This is the outer body of a servo motor. It joins the two end castings, holds the stator and carries away heat and torque. z runs forward from its rear end face.

- Stator stack: steel, 112.19 ±0.011 mm diameter, 140 mm long, from z 8 to 148. It must not slip at 13.6 N m.
- Front casting: abuts at z 156, with a spigot 111.99 mm in diameter and 6 mm long that carries an O-ring.
- Rear casting: abuts at z 0, with a spigot 110.99 mm in diameter and 6 mm long, also with an O-ring.
- Four M5 bolts run from end to end on a 122 mm circle, 22.5° above and below the horizontal on both sides.
- Body and stack heat together from 0 to 120 °C. Water jets strike the outside.
- Room: 140 mm square.
- 2,500 a year.

Heat decides the fit. Over 100 K an aluminium body outgrows the steel stack by 0.13 mm, so the bore is 112 H6 and the body is shrunk on with 0.157 to 0.201 mm of interference. At least 0.027 mm remains hot. The stack is only 5 mm thick behind its slots and gives too, which leaves over 1 MPa of pressure; that still holds hundreds of N m. At 0 °C the body grips 0.026 mm tighter than at 20 °C. The tightest fit then stresses the wall to at most 0.227/112 × 69,000 = 140 MPa on average, and more beside the bolt channels, so I choose 6061-T6.

An octagonal extrusion, 125 mm across flats, gives 6.5 mm of wall at the flats and room for bolts at the corners. All eight corners have a 5.5 mm channel, which keeps the metal even; four take bolts. The extrusion is sawn slightly over length, then bored and faced to 156 mm.

The rear 8 mm is bored to 111 mm. This leaves a 0.5 mm shoulder that stops the stack and forms the rear register. Chamfers at both mouths lead in the stack and the O-rings.

The part in OpenSCAD (millimetres):

```openscad
// Housing.

$fn = 96;
eps = 0.01;

LEAD_IN = 0.5;
M5_CLEAR = 5.5;
BODY = 125;
BODY_L = 156;
BODY_R = 1.5;
STATOR_SEAT_D = 112;
REAR_SEAT_D = 111;
TIE_CIRCLE = 122;
CORNER = 22.5;
STACK_L = 140;
STACK_AT = (BODY_L - STACK_L) / 2;

BODY_HOLES = [for (k = [0:7]) CORNER + 45 * k];
HOUSING_BORE = [
    [STATOR_SEAT_D / 2 + LEAD_IN, BODY_L],
    [STATOR_SEAT_D / 2, BODY_L - 2 * LEAD_IN],
    [STATOR_SEAT_D / 2, STACK_AT],
    [REAR_SEAT_D / 2, STACK_AT],
    [REAR_SEAT_D / 2, 2 * LEAD_IN],
    [REAR_SEAT_D / 2 + LEAD_IN, 0]
];

module octagon(across, corner) {
    offset(r = corner)
        offset(delta = -corner)
            rotate(CORNER)
                circle(d = across / cos(CORNER), $fn = 8);
}

module bore() {
    rotate_extrude($fn = 360)
        polygon(concat(
            [[0, BODY_L + eps], [STATOR_SEAT_D / 2 + LEAD_IN, BODY_L + eps]],
            HOUSING_BORE,
            [[REAR_SEAT_D / 2 + LEAD_IN, -eps], [0, -eps]]
        ));
}

module housing() {
    difference() {
        linear_extrude(BODY_L)
            octagon(BODY, BODY_R);
        for (a = BODY_HOLES)
            rotate(a)
                translate([TIE_CIRCLE / 2, 0, -eps])
                    cylinder(d = M5_CLEAR, h = BODY_L + 2 * eps);
        bore();
    }
}

housing();
```
